Two of these carriers sit back to back on a 10 mm shaft and form one omnidirectional wheel of 80 mm, each holding three free-turning barrel rollers that cover alternate parts of the rim. Measured from the back face and the shaft's axis, the roller axes lie 17 mm out and at 26 mm radius, 120° apart and tangent to the rim; a roller is 28 mm across its middle, 19 mm at its ends and 37 mm long, with a 37.4 mm bush that turns on a 4 x 50 mm pin. A 3 mm key standing 1.2 mm out of the shaft drives both carriers with up to 2.25 N m, the wheel bears 82 N on dusty carpet, the neighbouring bearing blocks begin 34 mm from the back face, and twelve carriers are made a year.

The rollers must turn freely yet fill the rim, so the carrier is a hub with forked arms, milled from 6061-T6 plate. Twelve a year would not pay for a casting pattern.

Ears 37.8 mm apart leave the bush 0.4 mm of end play. They are 5.6 mm thick, and their holes are reamed to 3.98 mm in a jig, so the 4 mm pins press in and need no clips.

The hub follows the barrel's curve and comes within 11 mm of the axis, 1 mm short of the roller. A 2 mm web at the back joins the arms and also clears the rollers by 1 mm. At 77 mm across, the carrier stays 1.5 mm inside the rim and off the carpet.

The broached keyway lies 30° from the middle of one roller and 90° from the next. Turning a second carrier over therefore shifts its rollers by 60°, and one part serves both rows.

The part in build123d (millimetres):

```python
"""Wheel spider."""

import math
from build123d import *

LEAD_IN = 0.4
SHAFT_D = 10
KEY = 3
KEY_HUB = 1.4
SPIDER_D, SPIDER_H, SPIDER_WEB, SPIDER_HUB, SPIDER_R = 77, 24, 2, 11, 3.5
ROLLERS = (90, 210, 330)
ROLLER_AT = 26
ROLLER_Z = 17
PIN_L = 50
PIN_HOLE = 3.98
EAR_IN, EAR_OUT, EAR_ROOT = 18.9, 24.5, 13.8


def sin(angle):
    return math.sin(math.radians(angle))


def cos(angle):
    return math.cos(math.radians(angle))


UP = (0, 0, 1)
ON_BASE = (Align.CENTER, Align.CENTER, Align.MIN)


def turned(*profile):
    """A solid of revolution about z from (radius, z) corners."""
    return Solid.revolve(Face(Wire.make_polygon([(r, 0, z) for r, z in profile])), 360, Axis.Z)


def stepped_bore(*steps):
    """A bore below z = 0 from (diameter, depth) steps, with a lead-in at its mouth."""
    tops = [LEAD_IN] + [depth for _, depth in steps]
    walls = [p for (d, depth), top in zip(steps, tops) for p in ((d / 2, -top), (d / 2, -depth))]
    return turned((0, 0), (steps[0][0] / 2 + LEAD_IN, 0), *walls, (0, -tops[-1]))


def cut(tool, *places):
    with Locations(*places):
        add(tool, mode=Mode.SUBTRACT)


def spider_arms():
    """The hub with three forked arms, whose ears carry the roller pins."""
    far = SPIDER_D
    with BuildSketch() as bay:
        with BuildLine():
            ThreePointArc((-EAR_IN, EAR_ROOT), (0, SPIDER_HUB), (EAR_IN, EAR_ROOT))
            Polyline((EAR_IN, EAR_ROOT), (EAR_IN, far), (-EAR_IN, far), (-EAR_IN, EAR_ROOT))
        make_face()
        fillet(bay.vertices().group_by(Axis.Y)[0], SPIDER_R)
    with BuildSketch() as fork:
        root = -EAR_OUT / cos(30)
        Polygon((0, root), (-far * sin(60), root - far * cos(60)), (far * sin(60), root - far * cos(60)), align=None)
        fillet(fork.vertices().sort_by(Axis.Y)[-1], SPIDER_R)
    with BuildSketch() as arms:
        Circle(SPIDER_D / 2)
        with PolarLocations(0, len(ROLLERS)):
            add([bay.sketch, fork.sketch], mode=Mode.SUBTRACT)
    return arms.sketch


ROLLER_PLACES = [Rot(0, 0, a) * Pos(ROLLER_AT, 0, ROLLER_Z) * Rot(90, 0, 0) for a in ROLLERS]

with BuildPart() as spider:
    Cylinder(SPIDER_D / 2, SPIDER_WEB, align=ON_BASE)
    extrude(spider_arms(), SPIDER_H, dir=UP)
    cut(stepped_bore((SHAFT_D, SPIDER_H)), (0, 0, SPIDER_H))
    Box(SHAFT_D / 2 + KEY_HUB, KEY, SPIDER_H, align=(Align.MIN, Align.CENTER, Align.MIN), mode=Mode.SUBTRACT)
    with Locations(*ROLLER_PLACES):
        Cylinder(PIN_HOLE / 2, PIN_L, mode=Mode.SUBTRACT)

result = spider.part
```
